Dust on an encoder's glass disc spoils its signal, so the disc runs in a closed space, and this part forms the wall and holds the light source. Heights start at the deck it stands on. A housing recess of 48 mm surrounds the first 1 mm. The disc, 34 mm across, turns between 2.5 and 3.5 mm. A circuit board closes the top at 5.5 mm; it has a 7.5 mm hole in the middle, in which a 5.5 mm screw head turns, and an 8 mm hole centred 14 mm below the axis, right over the sensor. There the emitter must look down from within 1 mm of the disc: a can 4.7 mm across and 5.3 mm long under a 5.4 mm flange. M2 threads lie in the deck 20.5 mm to either side of the axis. Screw heads on the deck reach out to 22.1 mm radius. Air inside may reach 100 °C, and 100,000 are built a year.

One moulding can be both wall and lamp holder, which spares a bracket and fixes the emitter's place over the sensor. PBT with 30% glass holds its shape at 100 °C.

The ring is 47.7 mm outside, so the recess centres it within 0.15 mm, and 44.7 mm inside, just clear of the deck's screw heads. It is 5.5 mm high and carries the board. Two 5 mm bosses with 2.4 mm holes pass the M2 screws; they stay 0.9 mm outside the disc's edge.

A bridge 6 mm wide reaches in over the disc, its underside at 4.1 mm, 0.6 mm above the glass. It carries a tube, 7.4 mm across at its foot and 7.2 mm at its top, that rises through the board's hole to 9.6 mm. The emitter's flange rests on top, which puts its lens 0.8 mm from the disc. Between the tube and the edge of the board's hole lies a slot of 0.3 mm, through which dust could fall onto the disc. The bridge therefore ends in a round pad 9 mm across, from 4.1 mm up to the board, which covers the slot from below and reaches 0.5 mm under the board. The 1 mm gap round the screw head that turns in the board's middle remains; this part can't close it, so a domed cap must be glued onto the board over that hole, clear of the head. A flat 0.5 mm deep on the outside, behind one boss, takes the gate, so its vestige can't touch the recess.

The part in CadQuery (millimetres):

```python
"""Dust ring. z = 0 is the deck it stands on; the emitter lies below the axis, toward -y.

Names that end in _AT are depths behind the motor's mounting face, where the deck lies at 80.
"""

import math
import cadquery as cq

DRAFT = 1
CLEAR_M2 = 2.2
DECK_AT = 80
RECESS_D = 48
RING_SCREWS = (20.5, (0, 180))
MOULDED_PLAY = 0.1  # of the emitter's can in its hole
TRACK_R = 14
HEAD = (0, -TRACK_R)  # the emitter and the sensor lie on this line
DUST_RING = (44.7, RECESS_D - 0.3)
MAIN_BOARD_AT = 85.5
GATE_FLAT = 0.5  # depth of a flat on the dust ring, which keeps the gate's vestige off the housing's recess
EMITTER = (4.7, 5.3)
BRIDGE_AT, BRIDGE_W, LED_SEAT_AT, LED_BOSS_D, RING_BOSS_D = 84.1, 6, 89.6, 7.2, 5
LED_PAD_D = 9  # the bridge's end, which covers the slot round the tube in the board's 8 mm hole


def polar(radius, angle):
    return radius * math.cos(math.radians(angle)), radius * math.sin(math.radians(angle))


def on_circle(pattern):
    return [polar(pattern[0], angle) for angle in pattern[1]]


def lean(depth, angle):
    return depth * math.tan(math.radians(angle))


high, bridge, seat = MAIN_BOARD_AT - DECK_AT, BRIDGE_AT - DECK_AT, LED_SEAT_AT - DECK_AT
bore, outside = DUST_RING[0] / 2, DUST_RING[1] / 2
reach = bore + 0.5 - TRACK_R

ring = (
    cq.Workplane("XZ")
    .polyline([(bore + 0.05, 0), (outside, 0), (outside - 0.1, high), (bore - 0.05, high)])
    .close()
    .revolve(360, (0, 0, 0), (0, 1, 0))
)
gate_side = cq.Plane(origin=(outside - GATE_FLAT, 0, 0), xDir=(0, 1, 0), normal=(1, 0, lean(1, DRAFT)))
ring = ring.cut(cq.Workplane(gate_side).rect(20, 20).extrude(5))

screw_bosses = (
    cq.Workplane("XY", origin=(0, 0, high))
    .pushPoints(on_circle(RING_SCREWS))
    .circle(RING_BOSS_D / 2 + 0.1)
    .extrude(-high, taper=DRAFT)
)

# the emitter's holder reaches in over the disc
holder = (
    cq.Workplane("XY", origin=(0, 0, bridge))
    .moveTo(*HEAD)
    .circle(LED_PAD_D / 2)
    .extrude(high - bridge)
    .moveTo(0, -TRACK_R - reach / 2)
    .rect(BRIDGE_W, reach)
    .extrude(high - bridge)
)
led_boss = cq.Workplane(
    obj=cq.Solid.makeCone(LED_BOSS_D / 2 + 0.1, LED_BOSS_D / 2, seat - high, cq.Vector(*HEAD, high))
)

result = (
    ring.union(screw_bosses)
    .union(holder)
    .union(led_boss)
    .copyWorkplane(cq.Workplane("XY", origin=(0, 0, seat)))
    .pushPoints([HEAD])
    .hole(EMITTER[0] + MOULDED_PLAY)
    .pushPoints(on_circle(RING_SCREWS))
    .hole(CLEAR_M2 + 0.2)
)
```
